- Links the pick-up tube of a powder extinguisher to the valve, and carries the valve's spring.
- Datum: the valve's lower face, on its axis.
- Valve above: M20 x 1.5 inside thread, 17.5 mm deep, then an 18.5 mm bore.
- Spring: 13 mm outside, 1.5 mm wire. It must stand 0.5 mm below the datum and presses down with 35 to 56 N.
- Tube below: 16 mm outside, 12 mm bore, its top 3 mm below the datum. Its first 5 mm are 14 mm across; an M16 x 1.5 thread follows, down to 24 mm below the datum.
- Everything has to pass a neck thread with a 28.4 mm core.
- Powder and nitrogen rush through it at up to 17 bar; -30 to +60 °C.
- 200,000 a year.

The load is only a spring's 56 N, so a plastic part will do. PA6 is tough, and moulding gives the whole shape in one shot. The threads are cut afterwards, which lets the mould open straight.

The nose is 15 mm long, with a relief of 17.8 mm behind its thread so that the shoulder closes on the valve. Inside it a 13.6 mm pocket centres the spring. The pocket's floor is a 2.5 mm web with a 10.5 mm bore: spring above, tube below. The spring is 10 mm across inside, which leaves 79 mm² for the powder.

The socket reaches 31 mm below the valve. Its thread grips the tube over 15 mm. The last 8 mm are a plain 16.2 mm sleeve, which steadies the tube, so that less bending reaches its thread.

The body is 21.5 mm across. Six ribs bring it to 25 mm for turning by hand or tool, and still pass the neck.

The part in CadQuery (millimetres):

```python
"""Tube adapter."""

from math import radians, tan
import cadquery as cq

PITCH = 1.5
SPIGOT_L = 24
ADAPTER_THREAD = 20
HEAD_Z = 9.5
SPRING_L = 34
ADAPTER_D, ADAPTER_L, ADAPTER_NOSE_L, ADAPTER_BORE, ADAPTER_WEB = 21.5, 31, 15, 10.5, 2.5
ADAPTER_RIB_D, ADAPTER_RIB_W, ADAPTER_RIBS = 25, 2, 6
RELIEF_D, RELIEF_L, POCKET_D = 17.8, 2.5, 13.6
TUBE_D = 16
TUBE_TAP_L = 25
SLEEVE_D, SLEEVE_L = 16.2, 8  # the socket's plain mouth steadies the tube below its thread
MOULD_DRAFT = 0.6


def slope(angle):
    return tan(radians(angle))


SPRING_Z = HEAD_Z - SPRING_L
POCKET_Z = SPRING_Z + SPIGOT_L


def turned(points):
    """The solid that an outline of radii and heights makes about Z."""
    return cq.Workplane("YZ").polyline(points).close().revolve(360, (0, 0, 0), (0, 1, 0))


def adapter_moulding():
    """The tube adapter as moulded, before its threads are cut."""
    lean, core, sleeve = slope(MOULD_DRAFT), (TUBE_D - PITCH) / 2 - 0.05, SLEEVE_D / 2
    floor, step = POCKET_Z - ADAPTER_WEB, SLEEVE_L - ADAPTER_L
    inset, nose = ADAPTER_L * lean, ADAPTER_THREAD / 2 + 0.2

    body = turned([(0, -ADAPTER_L), (ADAPTER_D / 2 - inset, -ADAPTER_L), (ADAPTER_D / 2, 0),
                   (nose + ADAPTER_NOSE_L * lean, 0), (nose, ADAPTER_NOSE_L), (0, ADAPTER_NOSE_L)])

    # each bar makes two opposite ribs
    bar = (
        cq.Workplane("XY")
        .rect(ADAPTER_RIB_D, ADAPTER_RIB_W)
        .workplane(offset=-ADAPTER_L)
        .rect(ADAPTER_RIB_D - 2 * inset, ADAPTER_RIB_W - 2 * inset)
        .loft(ruled=True)
    )
    for i in range(ADAPTER_RIBS // 2):
        body = body.union(bar.rotate((0, 0, 0), (0, 0, 1), 90 + i * 360 / ADAPTER_RIBS))

    pocket = turned([(0, ADAPTER_NOSE_L), (POCKET_D / 2 + (ADAPTER_NOSE_L - POCKET_Z) * lean, ADAPTER_NOSE_L),
                     (POCKET_D / 2, POCKET_Z), (0, POCKET_Z)]).faces("<Z").edges().fillet(0.3)
    bore = cq.Workplane("XY", origin=(0, 0, floor)).circle(ADAPTER_BORE / 2).extrude(ADAPTER_WEB)
    socket = turned([(0, floor), (core, floor), (core + (floor - step) * lean, step),
                     (0, step)]).faces(">Z").edges().fillet(0.2)
    mouth = turned([(0, step), (sleeve, step), (sleeve + SLEEVE_L * lean, -ADAPTER_L), (0, -ADAPTER_L)])
    return body.cut(pocket).cut(socket).cut(mouth).cut(bore)


major, relief = ADAPTER_THREAD / 2, RELIEF_D / 2
thread_blank = turned([(relief, 0), (ADAPTER_D, 0), (ADAPTER_D, ADAPTER_NOSE_L), (major - 1, ADAPTER_NOSE_L),
                       (major, ADAPTER_NOSE_L - 1), (major, RELIEF_L), (relief, RELIEF_L)])
tube_tap = cq.Workplane("XY", origin=(0, 0, -ADAPTER_L)).circle(TUBE_D / 2).extrude(TUBE_TAP_L)

result = adapter_moulding().cut(thread_blank).cut(tube_tap)
```
